The outer part of a drone's wing slides onto an aluminium tube and comes off for transport. Two screws in the tube keep it on. Design the piece inside the tube that holds them.

- The tube is 22 mm outside with a 0.6 mm wall.
- Two M4 x 5 cap screws enter from opposite sides, through 7.2 mm holes in the tube. Their heads are 7 mm across and 4 mm high.
- The heads act as pins in 7.8 mm holes of the plastic wing, so they must stand at least 2 mm above the tube. Tightening them must not squeeze the wing.
- A servo lead with a plug of 2.6 x 7.8 mm passes through the middle, and the screws must not touch it.
- Either screw alone must hold an axial pull of 82 N, the aircraft's weight.
- The screws are undone at every rigging. 24 pieces a year.

Repeated tightening calls for metal threads and a metal seat, so this is a turned ring of 7075, bonded into the tube. It is 20.6 mm across, which leaves 0.1 mm of glue all round, and 12 mm long. An 82 N pull puts only 0.1 MPa on that bond.

Each screw seats on a flat milled 9.6 mm from the axis, inside the tube's hole. The screw is therefore tight against the ring, and the plastic wing is never clamped. So short a screw hardly stretches and could shake loose, so it is set with medium thread lock, afresh at each rigging. The 4 mm head then reaches 13.6 mm from the axis, or 2.6 mm above the tube. The flat is 8 mm wide for the 7 mm head.

The 9 mm bore passes the plug, which measures 8.2 mm corner to corner. A 5 mm screw ends 4.6 mm from the axis, just short of the bore. A cap screw's thread can stop three pitches, or 2.1 mm, short of the head, so in a hole tapped right up to the flat it could jam before its head seats. Each hole therefore has a relief 4.8 mm across and 2.1 mm deep at its mouth, which leaves 2.9 mm of thread, or four turns. Chamfers of 0.5 mm on the ends lead the ring into the tube and the plug into the ring.

CAD program (CadQuery, mm):

```python
"""Panel ferrule. Each screw is tightened on its own flat, metal to metal; the panel's nylon lies round the heads, and nothing clamps it."""

import cadquery as cq

TUBE_D = 22
TUBE_WALL = 0.6
LEAD_IN = 0.5
FERRULE_L = 12
FERRULE_GAP = 0.1
ROOT_FLAT_W = 8
PANEL_SEAT = 9.6
PANEL_FERRULE_BORE = 9
PANEL_RELIEF = (4.8, 2.1)  # diameter, depth: a cap screw's thread may stop three pitches short of its head


def ferrule_d(tube_d):
    return tube_d - 2 * (TUBE_WALL + FERRULE_GAP)


def bonded_ring(tube_d, inside, length, edge):
    """It fits the inside of the cross tube, with room for the glue."""
    return (
        cq.Workplane("XY")
        .circle(ferrule_d(tube_d) / 2)
        .circle(inside / 2)
        .extrude(length)
        .edges("%CIRCLE")
        .chamfer(edge)
    )


part = bonded_ring(TUBE_D, PANEL_FERRULE_BORE, FERRULE_L, LEAD_IN)
for side in (1, -1):
    seat = cq.Workplane(cq.Plane((0, side * PANEL_SEAT, FERRULE_L / 2), (1, 0, 0), (0, side, 0)))
    part = (
        part.cut(seat.rect(TUBE_D, ROOT_FLAT_W).extrude(2))
        .cut(seat.circle(4 / 2).extrude(-PANEL_SEAT))  # M4
        .cut(seat.circle(PANEL_RELIEF[0] / 2).extrude(-PANEL_RELIEF[1]))
    )

result = part
```
